Left side of the casing of a built-in oven, 4,000 a year. Datum: the front frame's face, the body's lower edge, and the frame's side, on which the panel lies. The cabinet is 13.5 mm outside that.

Its screws, given as back / up in mm:
- frame: 11 / 9, 147, 412
- base: 60 and 400 / 11
- deck: 60 and 400 / 428
- control plate: 11 / 467 and 505
- top cover, laid over this panel: 11 and 400 / 505

The rear panel closes the body 476 back, with screws 8 inward, at 32, 252 and 482 up. The body is 513 high.

Two people carry the oven, 35 kg, by a grip on each side. The bought snap-in grip needs a 92 x 32 cut-out. The centre of mass is 165 back. The panel must not drum on the road, and it keeps its neighbours square. It gets warm, and damp from the cupboard.

A large, plain, hidden panel asks for thin galvanised sheet: DX51D, 0.6 mm, punched and ribbed on the turret and bent once on the brake.

Three horizontal ribs, 360 mm long and 110 mm apart, keep it from drumming. They stand 2 mm outwards, where there are nearly 13 mm of air, so the inside stays flat against its neighbours.

The rear edge turns 15 mm inward and takes the rear panel's screws in three drawn collars, which give the thin sheet more thread. One more collar holds the top cover near the back. The other holes are plain 3.9 mm clearance, as the threads are in the neighbours.

The grip's cut-out is centred 165 mm back, in line with the centre of mass, and 377 mm up, so the oven hangs level. Half the weight, 172 N on a 92 mm edge, presses the sheet with 172 / (92 x 0.6) = 3 MPa.

CAD program (CadQuery, mm):

```python
"""Left panel. The body's lower edge lies at z = 68, so heights here are 68 more than the brief's."""

import cadquery as cq

THIN = 0.6
PILOT = 2.7
CLEAR = 3.9
COLLAR = 0.9
BOTTOM, BASE_Z, DECK_Z, TOP, REAR = 68, 71, 504, 581, 476
FLANGE = 15
SEAM = 8
FRAME_SEAM = 11
FRAME_SCREW_Z, PAN_SCREW_Y, REAR_SCREW_Z = (77, 215, 480), (60, 400), (100, 320, 550)
RIB_L, RIB_W, RIB_H, RIB_PITCH = 360, 10, 2, 110  # three ribs stiffen each wide panel
GRIP_AT, GRIP_L, GRIP_H = (165, 445), 92, 32  # over the centre of mass
MID_Z = 278
PANEL_SCREWS = [(FRAME_SEAM, 535), (FRAME_SEAM, TOP - SEAM)]


def collars(panel, plane, points, side, t=THIN, d=PILOT):
    """Draws screw holes out into collars, on that side of the sheet."""
    rings = plane.pushPoints(points).circle((d + t) / 2).extrude(side * COLLAR)
    holes = plane.pushPoints(points).circle(d / 2).extrude(2, both=True)
    return panel.union(rings).cut(holes)


def ribs(plane, middle):
    return (
        plane.center(*middle)
        .rarray(1, RIB_PITCH, 1, 3)
        .slot2D(RIB_L + 2 * RIB_H, RIB_W + 2 * RIB_H)
        .extrude(RIB_H, taper=45)
    )


SIDE_SCREWS = [(FRAME_SEAM, z) for z in FRAME_SCREW_Z] + [(y, z) for y in PAN_SCREW_Y for z in (BASE_Z + SEAM, DECK_Z - SEAM)]
COVER_SCREWS = [PANEL_SCREWS[1], (PAN_SCREW_Y[1], TOP - SEAM)]


def make_right_panel():
    # Sheet with its rear flange, bent with an inside radius of THIN
    panel = (
        cq.Workplane("XY", origin=(0, 0, BOTTOM))
        .moveTo(THIN, 1)
        .lineTo(THIN, REAR - 2 * THIN)
        .tangentArcPoint((-2 * THIN, 2 * THIN))
        .lineTo(-FLANGE, REAR)
        .lineTo(-FLANGE, REAR - THIN)
        .lineTo(-THIN, REAR - THIN)
        .tangentArcPoint((THIN, -THIN))
        .lineTo(0, 1)
        .close()
        .extrude(TOP - 1.5 - BOTTOM)
    )

    # Pressed ribs: the underside is the same shape, THIN further back
    form = ribs(cq.Workplane("YZ", origin=(THIN, 0, 0)), (REAR / 2, MID_Z))
    panel = panel.union(form).cut(form.translate((-THIN, 0, 0)))

    grip = (
        cq.Workplane("YZ")
        .center(*GRIP_AT)
        .rect(GRIP_L, GRIP_H)
        .extrude(2, both=True)
        .edges("|X")
        .fillet(3)
    )
    screws = (
        cq.Workplane("YZ")
        .pushPoints(SIDE_SCREWS + PANEL_SCREWS)
        .circle(CLEAR / 2)
        .extrude(2, both=True)
    )
    panel = panel.cut(grip).cut(screws)

    panel = collars(panel, cq.Workplane("YZ"), COVER_SCREWS[1:], -1)
    rear = cq.Workplane("XZ", origin=(0, REAR - THIN, 0))
    return collars(panel, rear, [(-SEAM, z) for z in REAR_SCREW_Z], 1)


result = make_right_panel().mirror("YZ")
```
